Front of a humanoid robot: a removable panel from mid-chest to the top of the neck. It covers a lithium pack, so flame class V0 applies.

Datum: middle of the shoulder beam's top face, y forward, z up.

- The chest shell's opening is 134.8 wide near its foot (z = -163, corners of radius 52), 164.8 at z = -42, and widens upward.
- Outer surface, flush with the shell: y = 123 at z = -102, 110 at -46, 89 at -6, 55 at 38, 40 at 90.
- Above z = 31 it meets the rear collar on y = 0. The collar's two 2.9 mm thread-forming screws arrive there at x = ±50, z = 50.
- M3 threads in the beam's top at x = ±60, y = 45.5.
- Microphone bar 118 x 18 x 6 at z = -56, its back at y = 108, lead to the rear.
- Camera at z = -25: barrel 10, flange 14 with its front at y = 93, fitted from behind.

Expect knocks and leaning hands. 150 a year.

It is a large, visible, double-curved piece, so at 150 a year a mould is worth its cost here. PC-ABS V0 gives the flame class and stands knocks. The wall is 2.5 mm, and 1.7 mm in the stepped border.

The mould opens fore and aft, and everything follows that pull. Two screw tabs, 2 mm thick, run back from the wall onto the beam. Two posts reach the collar's plane and are cored 2.3 mm for its screws. The microphone bar drops into a drafted recess of 118.4 x 18.4 mm from the front, with an 8 mm hole for its lead. The camera's 10.1 mm hole has a flat seat behind for the flange.

Ribs and posts have 0.6° of draft and rounded roots. A 0.4 mm gap separates the panel from the shell, and a 0.8 mm step borders its foot. The M3 holes lie across the pull, so they are drilled in a jig. The gate is at the lower edge. Paint finishes it.

Two upright ribs and two cross ribs on its back let the panel stand leaning hands. Nothing backs it below its tabs, so its lower 163 mm are a cantilever. The wall alone has a section of about 1100 mm⁴; at 2300 N/mm², a push of 50 N on the foot would bend it in by nearly 30 mm. The uprights are about 2 mm thick at the root and 20 to 27 mm deep. They run from z = -142, at x = ±58, to just above the tabs, at x = ±72. With them the section is about 12 000 mm⁴, and the same push bends the panel by 50 x 163³ / (3 x 2300 x 12 000) = 2.6 mm. Their backs slope from y = 102 at the foot to 56 at the beam, clear of the leads behind.

A hand lands between the uprights, which stand 116 mm apart at the foot. There the wall alone, with a section of about 65 mm⁴, would bend by a further 50 x 116³ / (48 x 2300 x 65) = 11 mm. The cross ribs are 2 mm thick and 6 mm deep. The upper one joins the uprights at z = -142; the lower one, 88 mm long, lies at z = -147, close to the edge. They raise the section to about 490 mm⁴, which leaves 50 x 116³ / (48 x 2300 x 490) = 1.4 mm. So the middle of the foot goes in by about 4 mm, and its free edge by some 2 mm more if the push is all on it. The leads run 10 mm behind the wall there and 3.5 mm behind the cross ribs. So this push already brings the ribs up to them, and a harder one presses on them, but they hang loose, with 20 mm of room behind. The faint sink lines that all four ribs leave in front are filled before painting.

CAD program (build123d, mm):

```python
"""Chest panel. Here x points to the robot's left and y backward, and the shoulder beam's top face lies at z = 442."""

import math
from bisect import bisect
from dataclasses import dataclass
from functools import cache, partial
from itertools import accumulate
from build123d import *

NECK_Z = 533
X = Vector(1, 0, 0)
Y = Vector(0, 1, 0)
WALL = 2.5
DRAFT, LEAN = 0.6, math.tan(math.radians(1.5))  # of moulded ribs, and of a moulded skin at its parting
ROOT_R, RIB_R = WALL / 2, 0.8  # inside corners of mouldings, and the roots of their ribs
SEAM = 0.4  # gap between two covers


def seat(at, normal, x_dir=None):
    """A face to build on: its middle, the way it looks, and where its angles start."""
    return Plane(tuple(at), x_dir=x_dir or (Y if abs(normal.X) > 0.9 else X), z_dir=normal)


def inward(on):
    return Plane(on.origin, on.x_dir, -on.z_dir)


def polar(r, angle, about=(0, 0)):
    return about[0] + r * math.cos(math.radians(angle)), about[1] + r * math.sin(math.radians(angle))


def grid(us, vs):
    return tuple((u, v) for u in us for v in vs)


def both(value):
    return -value, value


def disc(d, at=(0, 0)):
    return Face(Wire.make_circle(d / 2, Plane((*at, 0))))


def outline(*corners):
    """A polygon through corners (u, v) or (u, v, radius)."""
    points, stops, edges = [Vector(*c[:2]) for c in corners], [], []
    for k, corner in enumerate(corners):
        p, r = points[k], corner[2] if len(corner) > 2 else 0
        a, b = (points[k - 1] - p).normalized(), (points[(k + 1) % len(points)] - p).normalized()
        half = math.radians(a.get_angle(b)) / 2
        stops.append([p + a * (r / math.tan(half)), p + (a + b).normalized() * (r / math.sin(half) - r), p + b * (r / math.tan(half))] if r else [p])
    for here, following in zip(stops, stops[1:] + stops[:1]):
        if len(here) > 1:
            edges.append(Edge.make_three_point_arc(*here))
        if (here[-1] - following[0]).length > 1e-6:
            edges.append(Edge.make_line(here[-1], following[0]))
    return Face(Wire(edges))


def symmetric(*corners):
    """An outline from its right half."""
    return outline(*corners, *((-c[0], *c[1:]) for c in reversed(corners)))


def rect(u0, u1, v0, v1, r=0):
    return outline((u0, v0, r), (u1, v0, r), (u1, v1, r), (u0, v1, r))


def pad(along, start, end, *faces, mode=Mode.ADD):
    """Extrudes faces between two heights along "x" (sketched in y, z), "y" (in x, z), "z" (in x, y) or a seat's normal."""
    plane = along if isinstance(along, Plane) else {"x": Plane.YZ, "y": Plane.XZ, "z": Plane.XY}[along]
    low, high = sorted((-start, -end) if isinstance(along, str) and along == "y" else (start, end))
    extrude([plane.offset(low) * face for face in faces], high - low, dir=plane.z_dir, mode=mode)


def cut(along, start, end, *faces):
    pad(along, start, end, *faces, mode=Mode.SUBTRACT)


def drafted(on, length, *faces, mode=Mode.ADD):
    """Ribs that thicken from their tips, which lie on a seat."""
    for face in faces:
        root = face.outer_wire().offset_2d(length * math.tan(math.radians(DRAFT)), Kind.INTERSECTION)
        add(Solid.make_loft([on * face.outer_wire(), on.offset(length) * root], ruled=True), mode=mode)


def turned(*steps, on=Plane.XY, mode=Mode.ADD):
    """Revolves a profile of corners (diameter, z) or (diameter, z, chamfer) about a seat's normal."""
    corners, points = [Vector(s[0] / 2, 0, s[1]) for s in steps], []
    for k, step in enumerate(steps):
        p, near = corners[k], (corners[k - 1], corners[(k + 1) % len(steps)])
        points += [p + (q - p).normalized() * step[2] for q in near] if len(step) > 2 else [p]
    revolve(on * Face(Wire.make_polygon(points)), Axis(on.origin, on.z_dir), mode=mode)


CLEARANCE = {2.5: 2.9, 3: 3.4, 4: 4.5, 5: 5.5, 6: 6.6, 8: 9}


@dataclass(frozen=True)
class Bolts:
    """A pattern of cap screws. The seat is the face where the thread starts and looks toward the heads; grip is what lies under a head."""

    on: Plane
    spots: tuple
    m: float
    grip: float
    length: float

    @property
    def engaged(self):
        return self.length - self.grip


def oval(x0, x1, y0, y1, n):
    """Evenly spaced points round a section; n is 2 for an ellipse and 6 for nearly square."""
    swell = lambda t: math.copysign(abs(t) ** (2 / n), t)
    fine = [((x0 + x1 + (x1 - x0) * swell(u)) / 2, (y0 + y1 + (y1 - y0) * swell(v)) / 2) for u, v in (polar(1, 180 + k) for k in range(361))]
    run = [0, *accumulate(math.dist(a, b) for a, b in zip(fine, fine[1:]))]
    spots = [(bisect(run, s) - 1, s) for s in (run[-1] * ((k - 3) % 24) / 24 for k in range(24))]
    return [tuple(a + (b - a) * (s - run[i]) / (run[i + 1] - run[i]) for a, b in zip(fine[i], fine[i + 1])) for i, s in spots]


def leaning(side, x0, x1, y0, y1, n):
    """An oval whose front (-1) or back (1) leans in from the parting at y = 0."""
    deep = (y1 - y0) / 2
    return [(u * (1 - LEAN * side * v / x1), v / deep * (y1 if v > 0 else -y0)) for u, v in oval(x0, x1, -deep, deep, n)]


def even(rows, count):
    """Rows at even steps, on curves that pass through the given ones and never overshoot them."""
    steps = [math.hypot(b[0] - a[0], max(abs(v - u) for u, v in zip(a[1:5], b[1:5]))) for a, b in zip(rows, rows[1:])]
    rates = [[(v - u) / h for u, v in zip(a, b)] for a, b, h in zip(rows, rows[1:], steps)]
    slopes = [rates[0], *([2 * p * q / (p + q) if p * q > 0 else 0 for p, q in zip(a, b)] for a, b in zip(rates, rates[1:])), rates[-1]]
    out = []
    for i in range(count):
        s, k = i * sum(steps) / (count - 1), 0
        while k < len(steps) - 1 and s > steps[k]:
            s, k = s - steps[k], k + 1
        t, h = s / steps[k], steps[k]
        out.append([(1 + 2 * t) * (1 - t) ** 2 * a + t * (1 - t) ** 2 * h * p + t * t * (3 - 2 * t) * b + t * t * (t - 1) * h * q
                    for a, b, p, q in zip(rows[k], rows[k + 1], slopes[k], slopes[k + 1])])
    return out


def body(rows, wall=0, ends=(1, 1), section=oval, count=16, on=Plane.XY):
    """A smooth solid through rising rows (z, x0, x1, y0, y1, ...); with no count it is creased at each row.
    With wall it is the room inside, which runs on past its two ends by the given lengths."""
    if wall:
        near = [(rows[max(k - 1, 0)], rows[min(k + 1, len(rows) - 1)]) for k in range(len(rows))]
        rows = [[r[0], *(r[i] + wall * min(math.hypot(1, (b[i] - a[i]) / (b[0] - a[0])), 2.5) * (1 if i % 2 else -1) for i in range(1, 5)), *r[5:]]
                for r, (a, b) in zip(rows, near)]
        rows[0][0] -= ends[0]
        rows[-1][0] += ends[1]
    loops = [[on.from_local_coords((u, v, r[0])) for u, v in section(*r[1:])] for r in (even(rows, count) if count else rows)]
    return Solid.make_loft([Wire([Edge.make_spline(p, periodic=True, parameters=list(range(len(p) + 1)))]) for p in loops], ruled=not count)


TRUNK_ROWS = [  # z, x0, x1, y0, y1, fullness
    (62, -129, 129, -121, 118, 3.8), (110, -131, 131, -125, 120, 3.8), (180, -135, 135, -127, 120, 3.7), (250, -151, 151, -128, 120, 3.3),
    (300, -155, 155, -126, 120.5, 3.2), (340, -156, 156, -123, 118, 3.2), (396, -154, 154, -110, 108, 3.2), (436, -146, 146, -89, 91, 3.1), (459, -114, 114, -70, 74, 2.7),
    (480, -76, 76, -55, 58, 2.3), (504, -52, 52, -46, 47, 2.1), (NECK_Z - 1, -40, 40, -40, 40, 2)]


@cache
def trunk_skin(side, wall=0):
    return body(TRUNK_ROWS, wall, section=partial(leaning, side), count=24)


WELL_D = 6.6
COVER_GRIP = 3


def shell_bolts(on, *spots):
    """Thread-forming screws that hold one half of a cover to the other."""
    return Bolts(on, spots, 2.9, COVER_GRIP, 9.5)


def moulding(outside, inside, *patterns):
    """What lies between the shape of a mould's cavity and that of its core. Screw holes across the pull, and the driver's way to them, are drilled."""
    with BuildPart() as drill:
        turned((0, -4), (CLEARANCE[3], -4), (CLEARANCE[3], 0.5), (WELL_D, 0.5), (WELL_D, 50), (0, 50))
    with BuildPart() as piece:
        add(outside)
        add(inside, mode=Mode.SUBTRACT)
        add([b.on.location * Pos(*spot, b.grip) * drill.part for b in patterns for spot in b.spots], mode=Mode.SUBTRACT)
    return piece.part


def rooted(on, length, *sections, corners=(), mode=Mode.SUBTRACT):
    """Drafted ribs or posts, or in a core the room for them, each rounded where it meets the wall and along the given inside corners."""
    for section in sections:
        drafted(on, length, section, mode=mode)
        *sides, skin = faces(Select.LAST).sort_by(SortBy.AREA)
        rib = {edge for side in sides for edge in side.edges()}
        rising = ShapeList(edge for edge in rib if abs((edge % 0.5).dot(on.z_dir)) > 0.99)
        along = [rising.sort_by_distance(on.from_local_coords(at))[0] for at in corners]
        fillet([edge for edge in skin.edges() if edge in rib] + along, RIB_R)


def screw_posts(bolts, *depths):
    """In a core: the room for posts that take thread-forming screws, each cored down to the wall."""
    rooted(inward(bolts.on), 45, *(disc(6, (u, -v)) for u, v in bolts.spots))
    for spot, depth in zip(bolts.spots, depths):
        pad(bolts.on, -depth, 0, disc(2.3, spot))


SHELF_T = 8
TOP_Z = 434
TAB_T, TAB_TIP = 2, 5  # the moulded shells' screw tabs
LAND_HIGH, LAND_BITE = 15, 1  # raised partings, and what their feet take off the mouldings' corners
PANEL_BOLTS = Bolts(Plane.XY.offset(TOP_Z + SHELF_T), grid(both(60), [-45.5]), 3, TAB_T, 8)
NECK_SHELL_BOLTS = shell_bolts(seat((0, -SEAM / 2, 492), Y), (-50, 0), (50, 0))
MIC_Z = 386
RELIEF = 0.8
MIC_SEAT = seat((0, -108, MIC_Z), -Y)
CHEST_EYE = seat((0, -93, 417), -Y)
# Two uprights, joined by a cross rib at the foot, stiffen the panel against leaning hands: half their section (x, z, radius) at its rearmost depth,
# and what is kept free behind the uprights (y, z)
BRACE_Y, BRACE = -56, ((58.3, 300, 0.2), (72.7, 446, 0.5), (71.3, 446, 0.5), (57.7, 300.6))
CROSS_Y = -117.5  # the backs of this cross rib and of a second one below it, in front of the leads
BRACE_FREE = (-103, 295), (-50, 295), (-50, 440), (-53, 440), (-88, 385)


def slot(w, h, at=(0, 0)):
    return rect(at[0] - w / 2, at[0] + w / 2, at[1] - h / 2, at[1] + h / 2, min(w, h) / 2 - 0.1)


def bib_line(more=0, flare=0):
    return symmetric((67 + more, 279 - more, 52), (82 + more, 400, 200), (104 + more + flare, 475), (104 + more + flare, 560))


def skin_within(side, line):
    add(trunk_skin(side))
    pad("y", side * SEAM / 2, side * 200, line, mode=Mode.INTERSECT)


def room_with_tabs(side, *patterns):
    """At each screw a tab runs from the wall, along the mould's pull, onto the frame; those at the flanks are braced to the wall."""
    nooks = grid(both(6), [TAB_T - 0.05])
    flat, braced = rect(-5, 5, 0.05, TAB_T - 0.05, 0.5), symmetric((8, 0.05), (8, 45), (6, 45), nooks[1])
    add(trunk_skin(side, WALL))
    for bolts in patterns:
        out, pull = bolts.on.z_dir, side * Y
        section, corners = (braced, nooks) if abs(out.X) > 0.5 else (flat, ())
        for spot in bolts.spots:
            rooted(seat(bolts.on.from_local_coords((*spot, 0)) - TAB_TIP * pull, pull, out.cross(pull)), 60, section, corners=corners)


def lands(side, beside):
    """In a core: on the shoulders the skin's foot is too steep to shut on, so the parting is raised beside the piece."""
    extrude([Plane.XZ * face for face in beside.faces()], LAND_HIGH, dir=side * Y, taper=5)


def panel_sides():
    border = relief(rect(-100, 100, 270, 400) - symmetric((57, 291, 46), (88, 420)), side=-1)  # the bevel round its foot is a shallow step
    with BuildPart() as outside:
        skin_within(-1, bib_line())
        rooted(inward(MIC_SEAT.offset(9)), 11, slot(124, 24), mode=Mode.ADD)
        add(border, mode=Mode.SUBTRACT)
        drafted(inward(CHEST_EYE.offset(9)), 9, disc(15))
        drafted(MIC_SEAT, 20, slot(118.4, 18.4), mode=Mode.SUBTRACT)
        fillet(outside.edges(Select.LAST).filter_by_position(Axis.Y, MIC_SEAT.origin.Y - 0.01, MIC_SEAT.origin.Y + 0.01), ROOT_R)
        drafted(CHEST_EYE.offset(-1), 30, disc(10.1), mode=Mode.SUBTRACT)
        cut(MIC_SEAT, -4, 0, disc(8))
    with BuildPart() as inside:
        room_with_tabs(-1, PANEL_BOLTS)
        rooted(MIC_SEAT.offset(-3.2), 12, slot(123, 23))
        rooted(CHEST_EYE, 15, disc(14))
        screw_posts(NECK_SHELL_BOLTS, 21, 21)
        rooted(seat((0, BRACE_Y, 0), -Y), 80, symmetric(*BRACE), corners=grid(both(BRACE[-1][0]), [BRACE[-1][1]]))
        pad("x", *both(80), outline(*BRACE_FREE))  # the core fills the ribs' room again behind their sloping backs
        pad("y", -100, CROSS_Y, rect(*both(55), 297, 304))  # and behind the shallow cross rib
        rooted(seat((0, CROSS_Y, 0), -Y), 12, rect(*both(44), 293.8, 295.6, 0.3))
        lands(-1, rect(-150, 150, 430, 474) - bib_line(-LAND_BITE))
    return outside.part, inside.part


def relief(*faces, side=1):
    """What a shallow recess takes out of the skin of the back (1) or the chest (-1)."""
    with BuildPart() as layer:
        pad("y", side * 45, side * 130, *faces)
        add(trunk_skin(side, RELIEF), mode=Mode.SUBTRACT)
    return layer.part


result = moulding(*panel_sides(), PANEL_BOLTS)
```
